This part covers the oil plugs and sight-glass screws of a vacuum pump, and is pulled off by hand, without tools, at each oil change. Heights are from the oil casing's underside, depths from its front face, widths from the glass's centre line, in mm.
- Casing: 170 high, with fins across top and underside and gaps 6.5 deep. One fin's rear face lies 68.3 back on top, another's 25.5 back underneath.
- A lug on top, 47.2 wide, 7 high and 67 back, locates the part sideways.
- Sight opening: 18 × 74, centred 101.5 up. Screw heads beside it stand 8.2 out.
- Oil levels to mark: 78 to 106 and 114 to 123 up.
- Plug heads, 21 across: drain 20 up and 4 out; filler 29 back and 4.5 high.
- The next part begins 29 to the right.
- Oil drips; casing at 70 °C.
- 4,000 a year.

One shell has to cover a plug in front and a plug on top, so it is L-shaped: 16 mm deep over the front, and 12 mm high over the top, reaching 73 mm back. It is injection-moulded in PBT-GF30, which keeps its size in warm oil, with 2.2 mm walls and 0.6° of draft.

It holds by snapping over the fins. Two barbs on the upper side walls drop 0.8 mm behind the top fin, and a 12 mm wide clip hooks under the casing. Their holding faces are 45° ramps, so a forward pull frees them. The clip bends 0.7 mm over 25.5 mm; at 1.8 mm thick that strains it by 1.5 × 1.8 × 0.7 / 25.5² = 0.3%.

The window is 23 × 74 mm. A collar runs back from it to 8.5 mm from the casing, which hides the screws from the window and still clears them by 0.3 mm. Two slots through the face, beside the window, mark the oil levels.

CAD program (CadQuery, mm):

```python
"""Front cover.

x runs to the right from the glass's centre line, y up from a line 75 above the casing's underside, z forward from the casing's front face.
"""

from math import radians, tan
import cadquery as cq

TOP = 95
DRAFT = 0.6
SLOPE = tan(radians(DRAFT))
BALLAST = (30, 26.5)
CASING_L = 192
CASING_BOTTOM = -75
PARTING = -6
FIN_PITCH = 10.8
FIN_T = 4.6
GLASS = (-21.5, BALLAST[1])
COVER_W, COVER_TOP, COVER_BOTTOM, COVER_BACK, COVER_T, COVER_WALL = 52, 107, -79, -73, 16, 2.2
WINDOW_W, WINDOW_H, WINDOW_Z = 23, 74, 8.5
LUG_FIN, BARB, CLIP_Y = 6, 0.8, CASING_BOTTOM - 0.1


def rounded(w, h, r):
    return cq.Sketch().rect(w, h).vertices().fillet(r).reset()


def drafted(outline, y, z0, z1, angle):
    """An outline drawn from z0 to z1, narrowing by the draft angle."""
    return cq.Workplane("XY", origin=(0, y, z0)).placeSketch(outline).extrude(z1 - z0, taper=angle)


def fin_z(k):
    """The middle of a fin, counted from the front."""
    return CASING_L - FIN_T / 2 - k * FIN_PITCH


def gap_half(y):
    return (FIN_PITCH - FIN_T) / 2 + abs(y - PARTING) * SLOPE


def cover_body(inset):
    return (
        cq.Workplane("XY", origin=(0, (COVER_TOP + COVER_BOTTOM) / 2, COVER_BACK))
        .rect(COVER_W - 2 * inset, COVER_TOP - COVER_BOTTOM - 2 * inset)
        .extrude(COVER_T - inset - COVER_BACK, taper=DRAFT)
        .faces(">Z")
        .edges(">Y")
        .fillet(13 - inset)
        .edges()
        .filter(lambda e: abs(e.Center().x) > 10 and e.Center().z > COVER_BACK + 1 and e.Center().y > 0)
        .fillet(4 - inset)
    )


TOP_CATCH = fin_z(LUG_FIN + 0.5) + gap_half(TOP) - CASING_L - 0.1
CLIP_CATCH = fin_z(2.5) + gap_half(CASING_BOTTOM) - CASING_L - 0.1

cover = cover_body(0).cut(cover_body(COVER_WALL))
cover = cover.cut(
    cq.Workplane("XY").box(2 * COVER_W, 200, 100, centered=(True, False, False)).translate((0, TOP - 200, -100))
)
cover = cover.union(drafted(rounded(WINDOW_W + 3.6, WINDOW_H + 3.6, 4.8), GLASS[1], COVER_T - 1, WINDOW_Z, 1))
cover = cover.cut(drafted(rounded(WINDOW_W, WINDOW_H, 3), GLASS[1], COVER_T, WINDOW_Z, 1))

for y0, y1 in ((3, 31), (39, 48)):  # slots that mark the oil levels
    cover = cover.cut(
        cq.Workplane("XY", origin=(16.5, (y0 + y1) / 2, COVER_T))
        .placeSketch(rounded(3.5, y1 - y0, 1))
        .extrude(-COVER_WALL)
    )

for side in (-1, 1):  # barbs behind a fin, ramped both ways
    cover = cover.union(
        cq.Workplane("YZ", origin=(side * (COVER_W - COVER_WALL) / 2, TOP, TOP_CATCH))
        .polyline([(1, 0), (0, 0), (-BARB, -BARB), (-BARB, -1.5), (0, -4), (1, -4)])
        .close()
        .extrude(0.9, both=True)
    )

# the clip under the front fins; a pull frees it over its ramp
clip = (
    cq.Workplane("YZ", origin=(0, CLIP_Y, 0))
    .polyline([
        (-2, COVER_T - 1), (-1.3, CLIP_CATCH - 5), (-0.3, CLIP_CATCH - 5), (BARB, CLIP_CATCH - 2), (BARB, CLIP_CATCH - BARB),
        (0, CLIP_CATCH), (0, 0), (BARB, 0), (BARB + 0.3, COVER_T - 1),
    ])
    .close()
    .extrude(6, both=True)
)

result = cover.union(clip)
```
